One rover a year, six wheels: six pieces. Each holds a wheel's motor, gears and hub at the end of its leg.

Datum: the wheel's axis, x outward from the pivots, z up.
- Pivot axles, 4.78 mm, along y at z = -12 and 20. Beams flank the part at y = ±16.1 and need locating at z = 4 with 4.8 mm kit pins, whose ends in this part are 4.94 mm.
- Strut eye on the upper axle, 7.8 mm wide; its 6 mm shank leans inward up to 51°.
- Motor: 22 mm, 45 long without its 7 mm encoder, axis z = 12, flange x = -20, boss 12 mm, M2.5 screws at y = ±8.5.
- Greased gears, 10.8 mm on the motor and 15.6 mm on the wheel's axis, x = -16 to -4.5.
- Hub: 21.9 mm spigot, flange face x = 9, screws at y = ±12.5, z = -6.5 and 9.
- A cover closes the motor's end, with 2.2 mm tapping screws at y = 10, z = 22 and y = -10, z = 2.

Stay below z = 26. Loads: 30 N upward at x = 38; 24 N sideways at z = -48.

Motor, gears, hub and pivots must keep their places to each other, so one piece holds them all. Sintered nylon forms its crossing chambers without tooling. Pivot bores, pin holes, hub seat and motor seat are then opened to size in one jig.

The loads put up to (30 × 38 + 24 × 68) / 32 = 87 N sideways on the lower pivot. Two lugs, 7.8 mm thick and joined there, take it. Their 4.76 mm bores grip the axles, so the links turn and the carrier does not wear. Holes of 4.85 mm at z = 4 grip the pins that locate the beams.

Between the lugs an 8.4 mm slot clears the strut's eye, and a sloping cut clears its shank at 51°.

The gear chambers are 17 and 12.6 mm wide and leave 0.7 and 0.9 mm round the teeth. Motor and hub close them, which saves a lid. Two 5 mm passages let a key reach the motor screws before the hub goes on. The motor's sleeve is 26 mm square.

The model, in build123d:

```python
"""Carrier. Lies between a leg's two uprights, with the motor's sleeve and the gear case, which the motor closes on one side and the hub on the other.

The wheel's axis is x; the outer pivots are at x = 0."""

import math
from build123d import *

PITCH = 8
KIT_BEAM_W, BEAM_T = 7.4, 7.8
PRINTED_W = 7.8  # a printed lug needs more wall round its hole than a moulded beam
AXLE_SEAT = 4.76  # reamed 3/16 inch: a cross axle sticks in the carrier, and the beams turn on it
STOP_PIN_HOLE = 6
STOP_PIN_SEAT = 4.85
PLAY = 0.3  # end play of whatever swings on an axle
LEAD_IN = 0.5
PILOT_22 = 1.7
PILOT_29 = 2.3
CLEAR_M25 = 2.9
LINK_GAP = 4 * PITCH
LINK_Y = 3.5 * PITCH  # middle of each link beam from the middle of the leg
LUG_Y = LINK_Y - 2 * PITCH
LUG_OUT = LUG_Y + BEAM_T / 2
PIVOT_BELOW = 12  # lower outer pivot under the wheel's axis
PIVOT_ABOVE = LINK_GAP - PIVOT_BELOW
STOP_PIN_Z = PIVOT_ABOVE - 2 * PITCH
STRUT_D = 6
LOW_SEAT = 12
STRUT_BOSS_Y = BEAM_T / 2 + PLAY
STRUT_MOST_LEAN = 51
GEARBOX_LONG = 20
CAN_LONG = 25
MOTOR_BOSS_SEAT = 12.1
MOTOR_PCD = 17
MOTOR_SHAFT = 4
MOTOR_SHAFT_LONG = 12
MOTOR_FLAT_LONG = 8
MODULE = 0.6
PINION_TEETH = 16
GEAR_TEETH = 24
MOTOR_UP = MODULE * (PINION_TEETH + GEAR_TEETH) / 2  # the motor's axis above the wheel's
PINION_W = 6
MOTOR_FACE, MOTOR_WALL = -20, 3
PINION_AT = MOTOR_FACE + MOTOR_SHAFT_LONG - MOTOR_FLAT_LONG  # on the shoulder of the shaft's flat
GEAR_ROOM, PINION_ROOM, CASE_BELOW, CASE_ABOVE, CASE_HOOD = 17, 12.6, 11, 17, 20  # the closed gear case
SLEEVE_W, SLEEVE_BORE, SLEEVE_END = 26, 22.6, MOTOR_FACE - GEARBOX_LONG - CAN_LONG
CAP_SCREW_AT = 10
CARRIER_FACE = 9
HUB_SEAT = 22
HUB_SCREWS = [(y, z) for y in (-12.5, 12.5) for z in (-6.5, 9)]
DOWN = (Align.CENTER, Align.CENTER, Align.MAX)
CUT = Mode.SUBTRACT
SIDES = (1, -1)


def across(y):
    """The upright plane at y, drawn in x and z; it faces -y."""
    return Plane.XZ.offset(-y)


def along(x):
    """The upright plane at x, drawn in y and z; it faces +x."""
    return Plane.YZ.offset(x)


def pad(plane, centres, w, h, amount, r=0, mode=Mode.ADD):
    """Rectangles with corner radius r, extruded from the plane."""
    with BuildSketch(plane) as outline:
        with Locations(*centres):
            RectangleRounded(w, h, r) if r else Rectangle(w, h)
    extrude(outline.sketch, amount=amount, dir=plane.z_dir, mode=mode)


def boss(plane, centres, d, amount, mode=Mode.ADD):
    """Circles, extruded from the plane."""
    with BuildSketch(plane) as outline:
        with Locations(*centres):
            Circle(d / 2)
    extrude(outline.sketch, amount=amount, dir=plane.z_dir, mode=mode)


def bore(plane, centres, d, amount):
    boss(plane, centres, d, amount, CUT)


def lead_in(plane, centres, d):
    """Chamfers the mouths of bores that run against the plane's normal."""
    with Locations(*[plane.location * Pos(u, v) for u, v in centres]):
        Cone(d / 2, d / 2 + LEAD_IN, LEAD_IN, align=DOWN, mode=CUT)


def beams(plane, runs, w=PRINTED_W):
    """Bars one layer thick, with round ends, along each run of two points, centred on the plane."""
    with BuildSketch(plane) as outline:
        for (u0, v0), (u1, v1) in runs:
            with Locations(((u0 + u1) / 2, (v0 + v1) / 2)):
                SlotCenterToCenter(math.hypot(u1 - u0, v1 - v0), w, rotation=math.degrees(math.atan2(v1 - v0, u1 - u0)))
    extrude(outline.sketch, amount=BEAM_T / 2, dir=plane.z_dir, both=True)


MOTOR_SCREWS = [(s * MOTOR_PCD / 2, 0) for s in SIDES]
CAP_SCREWS = [(s * CAP_SCREW_AT, s * CAP_SCREW_AT) for s in SIDES]


def round_motor(centres):
    return [(y, z + MOTOR_UP) for y, z in centres]


inside, wall, motor = MOTOR_FACE + MOTOR_WALL, 4, round_motor([(0, 0)])
run, eye, pinion_to = [((0, -PIVOT_BELOW), (0, PIVOT_ABOVE))], [(0, PIVOT_ABOVE)], PINION_AT + PINION_W + 0.8
strut = Plane(Pos(0, 0, PIVOT_ABOVE) * Rot(0, -STRUT_MOST_LEAN, 0))
with BuildPart() as carrier:
    pad(along(SLEEVE_END), motor, SLEEVE_W, SLEEVE_W, inside - SLEEVE_END, 2.5)
    pad(along(MOTOR_FACE), [(0, (CASE_ABOVE - CASE_BELOW) / 2)], SLEEVE_W, CASE_ABOVE + CASE_BELOW, CARRIER_FACE - MOTOR_FACE, 2.5)  # gear case
    boss(along(inside), motor, 2 * (CASE_HOOD - MOTOR_UP), -wall - inside)  # its hood over the pinion
    pad(along(-wall - 2), [(0, 0)], 2 * LUG_OUT, SLEEVE_W, CARRIER_FACE + wall + 2, 2.5)
    boss(across(LUG_OUT), run[0], PRINTED_W, 2 * LUG_OUT)
    for s in SIDES:
        beams(across(s * LUG_Y), run)
    boss(across(STRUT_BOSS_Y), eye, KIT_BEAM_W + 1.6, 2 * STRUT_BOSS_Y, CUT)  # room for the strut's eye,
    pad(strut, [(0, 0)], STRUT_D + 2, 2 * STRUT_BOSS_Y, LOW_SEAT, mode=CUT)  # and for its shank at full bump
    bore(across(LUG_OUT), run[0], AXLE_SEAT, 2 * LUG_OUT)
    for s in SIDES:
        bore(across(s * LUG_OUT), [(0, STOP_PIN_Z)], STOP_PIN_SEAT, s * STOP_PIN_HOLE)
    bore(along(SLEEVE_END), motor, SLEEVE_BORE, MOTOR_FACE - SLEEVE_END)
    bore(along(MOTOR_FACE), motor, MOTOR_BOSS_SEAT, MOTOR_WALL)
    bore(along(MOTOR_FACE), round_motor(MOTOR_SCREWS), CLEAR_M25, MOTOR_WALL)
    bore(along(inside), motor, PINION_ROOM, pinion_to - inside)
    bore(along(inside), motor, MOTOR_SHAFT + 2, MOTOR_SHAFT_LONG - MOTOR_WALL + 0.7)
    bore(along(inside), [(0, 0)], GEAR_ROOM, wall - inside)
    bore(along(inside), round_motor(MOTOR_SCREWS), 5, CARRIER_FACE - inside)  # the key's way to the motor screws, under the hub's flange
    bore(along(wall), [(0, 0)], HUB_SEAT, CARRIER_FACE - wall)
    lead_in(along(CARRIER_FACE), [(0, 0)], HUB_SEAT)
    lead_in(Plane((SLEEVE_END, 0, MOTOR_UP), z_dir=(-1, 0, 0)), [(0, 0)], SLEEVE_BORE)
    bore(along(CARRIER_FACE), HUB_SCREWS, PILOT_29, -11)
    bore(along(SLEEVE_END), round_motor(CAP_SCREWS), PILOT_22, 8)

result = carrier.part
```
